This piece carries an air cylinder and the foot of a stack magazine at the start of a belt; one a year, indoors. The datum is the magazine's axis at the table's underside, with x along the belt. The table lies on a slotted 50 mm frame beam whose centreline is 75 mm to the operator's side and which runs from x = 90 back to x = -290 mm. The cylinder's feet take M5 bolts at x = -103 and -289, y = ±20, and push back with 188 N; the magazine's riser takes M5 screws from below at x = -65 and -15 on the centreline. A 50 mm square post stands on the beam at x = 0. The belt turns round a roller, 56 mm across the belt, at x = 40 and 10 mm below the underside. A hand may press 150 N on any edge.

Everything bolts to one level, so a flat plate is enough: 5 mm 5052 aluminium, laser-cut and brushed at the edges, without bends or threads.

It runs from x = -300 to x = 9. The rear edge takes in the last cylinder foot, and the front edge stays nearly 5 mm from the belt where it curves round the roller. Across, it spans 190 mm, flush with the beam in front and 90 mm past the centreline behind. A corner is cut out round the post, with 1 mm free along the belt and 3 mm across.

Three M6 screws at 85 mm spacing hold it to the beam's top slot. Cylinder and magazine share the plate, so the 188 N push closes within it and does not work on the beam.

The back edge overhangs the beam by 140 mm. A 150 N hand there gives 21 N m, about 18 MPa if all the 274 mm that the post's cut-out leaves at the beam share it, and 50 MPa if only a 100 mm strip does.

CAD program (build123d, mm):

```python
"""Feed table. The magazine's axis lies at x = -390, y = 0 here, and the underside at z = 0."""

from build123d import *

CLEAR = {3: 3.4, 4: 4.5, 5: 5.5, 6: 6.6, 8: 9, 10: 11}  # ISO 273 medium
PROFILE = 50
CONVEYOR_W = 100
SIDE = CONVEYOR_W / 2
UPRIGHT_Y = SIDE + PROFILE / 2
FEED_STROKE = 90
CYLINDER_DEAD = 60
FOOT_HOLE_X = 20
FOOT_HOLE_Z = 18
MAGAZINE_X = -390
TABLE_T, TABLE_FROM, TABLE_TO, TABLE_BACK, TABLE_NOTCH, TABLE_SCREWS = 5, -690, -381, 90, -47, (-655, -570, -485)
FEED_X = -511  # the cylinder's front shoulder
RISER_SCREWS = (-65, -15)
Z = Vector(0, 0, 1)
ON_BASE = (Align.CENTER, Align.CENTER, Align.MIN)
CUT = Mode.SUBTRACT


def facing(at, way, x=None):
    """A place at a point, with its z along way."""
    return Plane(origin=at, z_dir=way, x_dir=x).location


def boss(d, at, way, length, mode=Mode.ADD):
    with Locations(facing(at, way)):
        Cylinder(d / 2, length, align=ON_BASE, mode=mode)


def hole(d, at, way, depth):
    boss(d, at, way, depth, CUT)


def outline(points, plane=Plane.XY):
    """A face through (u, v) or (u, v, corner radius)."""
    face = Face(Wire.make_polygon([p[:2] for p in points]))
    for u, v, radius in (p for p in points if len(p) > 2):
        face = face.fillet_2d(radius, [face.vertices().sort_by_distance((u, v, 0))[0]])
    return plane * face


def cylinder_back(stroke):
    """The rear shoulder, from the front one."""
    return -stroke - CYLINDER_DEAD


def foot_holes(stroke):
    """Across and along the cylinder, from its front shoulder."""
    return [(a * FOOT_HOLE_X, along) for along in (FOOT_HOLE_Z, cylinder_back(stroke) - FOOT_HOLE_Z) for a in (-1, 1)]


TABLE_FRONT, TABLE_STEP = -SIDE - PROFILE, MAGAZINE_X - PROFILE / 2 - 1
TABLE_OUTLINE = [(TABLE_FROM, TABLE_FRONT, 3), (TABLE_STEP, TABLE_FRONT, 3), (TABLE_STEP, TABLE_NOTCH, 3), (TABLE_TO, TABLE_NOTCH, 3), (TABLE_TO, TABLE_BACK, 3), (TABLE_FROM, TABLE_BACK, 3)]
FEED_HOLES = [(FEED_X + along, y) for y, along in foot_holes(FEED_STROKE)]
TABLE_HOLES = [(CLEAR[6], x, -UPRIGHT_Y) for x in TABLE_SCREWS] + [(CLEAR[5], x, y) for x, y in FEED_HOLES] + [(CLEAR[5], MAGAZINE_X + x, 0) for x in RISER_SCREWS]

with BuildPart() as table:
    extrude(outline(TABLE_OUTLINE), TABLE_T, Z)
    for d, x, y in TABLE_HOLES:
        hole(d, (x, y, 0), Z, TABLE_T)

result = table.part
```
